- Cushions a stack of weights as it comes down, and carries it at rest.
- Datum: the top of a 50 mm wide steel tube, from which two guide rods, 25 mm across, rise 130 mm apart. One part sits round each rod.
- The lowest weight's flat underside rests 24 mm above the datum. Its bores for the rods are 26.5 mm wide at mid-height and open to 34 mm at the underside, where their edges are rounded.
- A 25 mm steel stem hangs midway between the rods and needs free space.
- Load: 250 N on each part at rest, and repeated soft landings of a 51 kg stack.
- The part must stay down when the weights rise.
- 4,000 a year; indoor use.

Landings call for something that gives and recovers, so the part is a ring of natural rubber, compression-moulded in one piece.

It fills the 24 mm under the lowest weight. The outside is 50 mm, the full width of the tube it stands on, and still leaves more than 25 mm of free space to the stem. At rest the pressure within the ring is 250 / 1,470 = 0.17 MPa. The weight itself touches only the flat between its 34 mm bore mouth and the ring's rounded edge, which starts at 44 mm: 250 / 610 = 0.41 MPa, which is still low for rubber.

The bore is moulded to 24.2 mm and stretches 3% onto the 25 mm rod. It grips there, so the ring doesn't ride up with the weights and needs no glue or clip.

The upper outer edge is rounded to 3 mm, so that it doesn't fray where the weight lands. The lower face is flat.

The part in FreeCAD (millimetres):

```python
"""Buffer."""

import FreeCAD as App
import Part
from FreeCAD import Vector

SOFT_BORE = 24.2  # stretched 3% onto the 25 mm rod
BUFFER_D, BUFFER_H = 50, 24

body = Part.makeCylinder(BUFFER_D / 2, BUFFER_H)
top_rim = [e for e in body.Edges if e.CenterOfMass.z > BUFFER_H - 0.01]
body = body.makeFillet(3, top_rim)

bore = Part.makeCylinder(SOFT_BORE / 2, BUFFER_H + 2, Vector(0, 0, -1))
result = body.cut(bore)

Part.show(result)
```
